Body of a large robot-arm joint, 900 a year. Datum: the joint axis z crosses the branch axis x.

- Output bearing: outer ring 95 mm, upper face at z −51, lower face at −66. Eight M4 screws on 83 mm, from 0°, pull it towards a gear ring seated at z −45, with a 67 mm spigot. A 4 mm dowel stands at 22.5° on 75 mm.
- Gear and motor: 108 mm across up to z −10.5, then 100 mm up to z 36, with electronics above.
- A 114 mm sealing ring turns just below z −63.
- Next link, at x 68.5: a 108.9 mm spigot, 4.5 mm long; ten M4 screws on 98 mm, from 15° off z towards −y, 7.2 mm engaged; an M2.5 radial locating screw on the cap's side, 2.2 mm behind the rim.
- Four wires come through that face and rise beside the motor.
- Cap: 113 mm across, with a 119.6 mm bead at the joint, on a 2 mm foam gasket. Its joint crosses the axis at z 45 and rises 14° towards the branch.

The branch carries 111 N m steadily and 207 N m at peak. Dust and splash outside.

The piece joins two crossing bores with a ribbed face, so I cast it in A356. At 900 a year sand moulds suffice. The heavy corner by the bearing seat gets a chill, and seats, end faces and the 109 mm bore are machined: as cast, the bore could be out by more than the 0.5 mm left round the motor.

The barrel is 118 mm outside and 109 mm inside: a 4.5 mm wall, with 0.5 mm round the widest part of gear and motor. On both sides, just above the web, the outside steps in to 114 mm and leaves a 2.5 mm wall; the peak of 207 N m bends a ring of that wall with only 9 MPa. A 6 mm web separates bearing and gear ring, and the eight screws clamp both against it. The bearing sits 12 mm deep, and its last 3 mm stand out at the nose.

The branch blends into the barrel with a 5 mm radius. Its face is hollowed between 4 mm ribs, which keeps the casting even and light, while solid metal stays round the ten threads. These ribs stand up to 24 mm high, and sand-cast aluminium wants about 4 mm to fill; ribs of 2.5 mm would be 1.5 mm short of that. The cells have 1° of draft, so that the pattern leaves the sand clean, and the tallest rib is almost 5 mm thick at its foot. A 20 × 35 mm window lets the wires through to the gap beside the motor. The sloping rim clears the branch on one side and gives access to the electronics on the other.

CAD program (CadQuery, mm):

```python
"""Large housing."""

import math
import cadquery as cq

LEAD, BREAK = 0.5, 0.3  # lead-in chamfer, broken edge
DOWEL_PLAY = 0.1
PITCH = {2: 0.4, 2.5: 0.45, 3: 0.5, 4: 0.7, 5: 0.8, 6: 1, 8: 1.25}
CLEAR = {2: 2.2, 2.5: 2.7, 3: 3.4, 4: 4.5, 5: 5.5, 6: 6.6, 8: 9}

barrel, neck, nose, branch, blend, rim, crease = 118, 114, 63, 68.5, 5, 45, (2, 30)
top = 81
spigot, recess, bolt, bolt_length, washer, bolt_circle, locator = 109, 4.5, 4, 14, (8, 0.8), 98, 2.5
bore, web, web_bore, rib, rib_rings, window = 109, 6, 67, 4, (17, 41, 52.5), (20, 38)
roller, outer_circle, count = (35, 95, 15), 83, 8
spline_circle = 75

COUPLING_SCREWS = 10
COUPLING_START = 15
LIP = 1.5
LOCATOR_DEPTH = 2.2
LOCATOR_FLAT = 0.3
SLANT = 14
BEAD = 0.8
BEAD_HIGH = 3
CREASE_SLOPE = 0.6
RIB_SPOKES, WINDOW_START = 12, 3
CELL_DRAFT = 1  # lets the pattern leave the sand

z_roller = -nose - 3
z_web = z_roller + roller[2]
z_gear = z_web + web
engaged = bolt_length - washer[1] - recess - LIP


def tan(angle):
    return math.tan(math.radians(angle))


def polar(circle, angle):
    return circle / 2 * math.cos(math.radians(angle)), circle / 2 * math.sin(math.radians(angle))


def pattern(circle, count, start=0):
    return [polar(circle, start + 360 * k / count) for k in range(count)]


def spun(points):
    """Revolves a half section of (diameter, z) about z."""
    section = cq.Workplane("XZ").polyline([(d / 2, z) for d, z in points]).close()
    return section.revolve(360, (0, 0, 0), (0, 1, 0))


def long_cylinder(d):
    """A long cylinder about z, with its seam away from the branch."""
    return cq.Workplane("XY").cylinder(4 * nose, d / 2).rotate((0, 0, 0), (0, 0, 1), 180)


def thread_depths(d, engaged):
    """How deep a blind hole is tapped and drilled for a screw that goes in so far."""
    return round(engaged + 1.6 * PITCH[d], 1), round(engaged + 3.4 * PITCH[d], 1)


def tapped(d, engaged):
    """The cutter of a blind tapped hole, down from the origin."""
    thread, drilled = thread_depths(d, engaged)
    core = round(d - PITCH[d], 2)
    return spun([(0, 0.5), (d, 0.5), (d, -thread), (core, -thread), (core, -drilled), (0, -drilled - core / 2 * tan(20))])


def above_rim(lift=0):
    """All that lies above the slanted joint between housing and cap."""
    c, s = math.cos(math.radians(SLANT)), math.sin(math.radians(SLANT))
    joint = cq.Plane(origin=(0, 0, rim), xDir=(c, 0, s), normal=(-s, 0, c))
    return cq.Workplane(joint).workplane(offset=lift).rect(4 * barrel, 4 * barrel).extrude(4 * barrel)


def housing_skin():
    """The solid outside of a housing."""
    # what the saddle-shaped step takes off the barrel's output end
    low, high = -nose, crease[1] - nose + 5
    (along_low, across_low), (along_high, across_high) = [
        [neck / 2 + CREASE_SLOPE * (z + nose - start) for start in crease] for z in (low, high)
    ]
    saddle = (
        cq.Workplane("XY", origin=(0.8 * blend, 0, low))  # runs clear of the branch's blend
        .ellipse(along_low + 0.8 * blend, across_low, rotation_angle=180)
        .workplane(offset=high - low)
        .ellipse(along_high + 0.8 * blend, across_high, rotation_angle=180)
        .loft(ruled=True)
    )
    waist = (
        cq.Workplane("XY", origin=(0, 0, low))
        .cylinder(high - low, barrel / 2 + 0.2, centered=(True, True, False))
        .cut(saddle)
        .cut(long_cylinder(neck))
    )
    bead = (
        long_cylinder(barrel + 2 * BEAD)
        .intersect(above_rim(-BEAD_HIGH))
        .edges("%ELLIPSE")
        .chamfer(BEAD / 2)
    )
    below_nose = cq.Workplane("XY", origin=(0, 0, low)).rect(4 * barrel, 4 * barrel).extrude(-4 * barrel)
    return (
        long_cylinder(barrel)
        .union(cq.Workplane("YZ").circle(neck / 2).extrude(branch))
        .edges()
        .filter(lambda e: e.geomType() not in ("LINE", "CIRCLE"))
        .fillet(blend)
        .union(bead)
        .cut(above_rim())
        .cut(below_nose)
        .cut(waist)
    )


def cell(half, side, inner, outer, corner):
    """A rounded cell about x, its sides parallel to the rays at +-half and set in from them. Without an inner radius it runs to a point."""

    def ends(r):
        angle = half - math.degrees(math.asin(side / r))
        return polar(2 * r, -angle), polar(2 * r, angle)

    a, b = ends(outer)
    tip = (side / math.sin(math.radians(half)), 0)
    c, d = ends(inner) if inner else (tip, tip)
    outline = cq.Sketch().segment(c, a).arc(a, (outer, 0), b).segment(b, d)
    if inner:
        outline = outline.arc(d, (inner, 0), c)
    return outline.assemble().vertices().fillet(corner)


def housing_pockets(out):
    """The cells between the ribs of the side flange and the wire window, up to x = out. The ribs are thinnest there, and the cells narrow inward."""
    hub, middle, outer = rib_rings
    deep = out - 0.2 * barrel  # every cell ends inside the barrel
    inset = deep * tan(CELL_DRAFT)
    across = cq.Plane(origin=(out, 0, 0), xDir=(0, 0, 1), normal=(1, 0, 0))

    def drafted(half, side, inner, outer):
        wide = cell(half, side, inner, outer, 2)  # the draft takes up to 0.8 of it
        narrow = cell(half, side + inset, inner + inset if inner else 0, outer - inset, 2 - inset)
        return cq.Workplane(across).placeSketch(narrow.moved(cq.Location((0, 0, -deep))), wide).loft()

    hub_radius = hub - rib / 2
    pockets = cq.Workplane(
        obj=cq.Solid.makeCone(hub_radius - inset, hub_radius, deep, cq.Vector(out - deep, 0, 0), cq.Vector(1, 0, 0))
    )

    x, y = polar(4 * middle, 57)
    half = math.degrees(math.atan2(y, x - 1.5))
    pockets = pockets.union(drafted(half, 1.5 * math.sin(math.radians(half)), 0, middle - rib / 2))

    step = 360 / COUPLING_SCREWS
    outer_cell = drafted(step / 2, 1.1 * bolt, middle + rib / 2, outer)
    for k in range(COUPLING_SCREWS):
        pockets = pockets.union(outer_cell.rotate((0, 0, 0), (1, 0, 0), COUPLING_START + (k + 0.5) * step))

    step = 360 / RIB_SPOKES
    middle_cell = drafted(step / 2, rib / 2, hub + rib / 2, middle - rib / 2)
    for k in range(2, RIB_SPOKES - 2):
        pockets = pockets.union(middle_cell.rotate((0, 0, 0), (1, 0, 0), (k + 0.5) * step))

    wire_window = (
        cq.Workplane(across)
        .center((WINDOW_START + window[1]) / 2, 0)
        .rect(window[1] - WINDOW_START, window[0])
        .extrude(-out)
        .edges("|X")
        .fillet(5)
    )
    return pockets.cut(long_cylinder(barrel)).union(wire_window).cut(long_cylinder(bore))


room = spun([
    (0, -nose),
    (roller[1] + 2 * LEAD, -nose), (roller[1], -nose + LEAD), (roller[1], z_web),
    (web_bore, z_web), (web_bore, z_gear - BREAK), (web_bore + 2 * BREAK, z_gear),
    (bore, z_gear), (bore, top),
    (0, top),
]).rotate((0, 0, 0), (0, 0, 1), 180)

housing = housing_skin().cut(room).cut(housing_pockets(branch))

# The fixed half of a coupling: centring recess, ten threads, and the locating screw's seat.
branch_rim = cq.Location(cq.Plane(origin=(branch, 0, 0), xDir=(0, 0, 1), normal=(1, 0, 0)))
centring = spun([(0, 0), (0, -recess), (spigot, -recess), (spigot, -BREAK), (spigot + 2 * BREAK, 0)])
housing = housing.cut(cq.Workplane(obj=centring.val().moved(branch_rim)))
thread = tapped(bolt, engaged).val()
for x, y in pattern(bolt_circle, COUPLING_SCREWS, COUPLING_START):
    housing = housing.cut(cq.Workplane(obj=thread.moved(branch_rim * cq.Location((x, y, -recess)))))
locator_place = cq.Workplane("XY", origin=(branch - LOCATOR_DEPTH, 0, neck / 2 - LOCATOR_FLAT))
housing = housing.cut(locator_place.circle(CLEAR[locator] / 2).extrude(-(neck - spigot) / 2))
locator_place = cq.Workplane("XY", origin=(branch - LOCATOR_DEPTH, 0, neck / 2 - LOCATOR_FLAT))
housing = housing.cut(locator_place.circle(locator + 0.5).extrude(2))

screws = (
    cq.Workplane("XY", origin=(0, 0, z_web))
    .pushPoints(pattern(outer_circle, count))
    .circle(CLEAR[bolt] / 2)
    .extrude(web)
)
# One dowel clocks housing, shim, gear ring, circular spline and motor carrier.
dowel = (
    cq.Workplane("XY", origin=(0, 0, z_web))
    .pushPoints([polar(spline_circle, 180 / count)])
    .circle((bolt + DOWEL_PLAY) / 2)
    .extrude(web)
)

result = housing.cut(screws).cut(dowel)
```
